Here is the tray for dishes on a serving robot; two are used above each other. It must take a 330 mm round platter and 10 kg, even if somebody puts it all at one side edge.

Datum: the rear face of the robot's column, y rearward, x from the middle. The tray lies on a steel bracket with a flat top 70 mm wide that runs from y = 12 to y = 280. The bracket has 4.5 mm holes at (±24, 40) and (±24, 256), with room for nuts below. The tray must not stick out past the robot's base, which is 454 mm wide and ends at y = 440.

Plates should not slide off while it drives, and nothing may stand up under them. It is wiped many times a day, and guests' hands touch its edges. 2,000 a year.

Sheet aluminium, laser-cut, bent and powder coated, needs no mould and wipes clean. I use 5052-H32, which bends well.

The tray is 400 × 376 mm. That leaves 366 mm flat between the bends, enough for the 330 mm platter, and it stays inside the base. It starts 1 mm behind the column.

The worst case is 98 N at the side edge of the flat, 160 mm out from the bracket's flat top: 16 N m. The bracket holds only 268 mm of the tray's depth. Across that much 2.5 mm sheet it is about 56 MPa, well under the 190 MPa or so at which 5052-H32 yields, and the edge sinks about 5.5 mm without help from the lips.

Lips 16 mm high, 13.5 mm of it above the flat, keep plates on. They run only along the straight edges, so each is a plain bend. The corners stay flat at R75, with no seams to weld or clean, and the lips' ends are rounded for hands. Each corner is open for 110 mm between the lips, so a cup or dish narrower than that can slide off there. As drawn, the tray misses that need. It must get a loose silicone mat, 1.5 mm thick and cut to the flat: the robot brakes at 1.4 m/s², which asks a friction of 0.14, and dry silicone gives 0.5 or more. The mat wipes clean, and the lips still stand 12 mm above it.

Four 4 mm holes take self-clinching M4 studs, flush on top. The nuts go on under the bracket.

The model, in FreeCAD:

```python
"""Upper tray, about its own middle, with its underside at z = 0: the column's rear face is at y = -189. COLUMN_Y, TRAY_Y and TRAY_STUDS are measured from the robot's middle."""

import math
import FreeCAD as App
import Part
from FreeCAD import Vector

SIDES = (1, -1)  # the robot faces -y, so +x is its left


def four(x, y, cx=0, cy=0):
    return [(cx + i * x, cy + j * y) for j in (-1, 1) for i in SIDES]


COLUMN_D = 40
COLUMN_Y = -216
COLUMN_REAR = COLUMN_Y + COLUMN_D / 2
TRAY_W, TRAY_D, TRAY_R, TRAY_T, LIP_H, TRAY_Y = 400, 376, 75, 2.5, 16, -7
TRAY_STUDS = four(24, 108, 0, COLUMN_REAR + 148)


def folded(across, along, h, t):
    """Channel of bent sheet t thick, across wide in x and along long in y; the inside radius is t."""
    x = across / 2
    bend = x - 2 * t  # middle of the bend, at z = 2 * t
    k = math.sqrt(0.5)

    def p(px, pz):
        return Vector(px, -along / 2, pz)

    def line(a, b):
        return Part.LineSegment(a, b).toShape()

    def arc(a, b, c):
        return Part.Arc(a, b, c).toShape()

    section = Part.Wire([
        line(p(-x, h), p(-x, 2 * t)),
        arc(p(-x, 2 * t), p(-bend - 2 * t * k, 2 * t - 2 * t * k), p(-bend, 0)),
        line(p(-bend, 0), p(bend, 0)),
        arc(p(bend, 0), p(bend + 2 * t * k, 2 * t - 2 * t * k), p(x, 2 * t)),
        line(p(x, 2 * t), p(x, h)),
        line(p(x, h), p(x - t, h)),
        line(p(x - t, h), p(x - t, 2 * t)),
        arc(p(x - t, 2 * t), p(bend + t * k, 2 * t - t * k), p(bend, t)),
        line(p(bend, t), p(-bend, t)),
        arc(p(-bend, t), p(-bend - t * k, 2 * t - t * k), p(-x + t, 2 * t)),
        line(p(-x + t, 2 * t), p(-x + t, h)),
        line(p(-x + t, h), p(-x, h)),
    ])
    return Part.Face(section).extrude(Vector(0, along, 0))


holes = TRAY_STUDS
d = 4

flat_w, flat_d = TRAY_W - 4 * TRAY_T, TRAY_D - 4 * TRAY_T
sheet = Part.makeBox(flat_w, flat_d, TRAY_T, Vector(-flat_w / 2, -flat_d / 2, 0))
sheet = sheet.makeFillet(TRAY_R, [e for e in sheet.Edges if e.Length < 2 * TRAY_T])

side_lips = folded(TRAY_W, flat_d - 2 * TRAY_R, LIP_H, TRAY_T)
end_lips = folded(TRAY_D, flat_w - 2 * TRAY_R, LIP_H, TRAY_T).rotated(Vector(0, 0, 0), Vector(0, 0, 1), 90)
sheet = sheet.multiFuse([side_lips, end_lips]).removeSplitter()

# top corners of the lips
corners = [e for e in sheet.Edges if e.CenterOfMass.z > LIP_H - 0.01 and e.Length < 2 * TRAY_T]
sheet = sheet.makeFillet(3, corners)

studs = [Part.makeCylinder(d / 2, TRAY_T, Vector(x, y - TRAY_Y, 0)) for x, y in holes]
result = sheet.cut(studs)
Part.show(result)
```
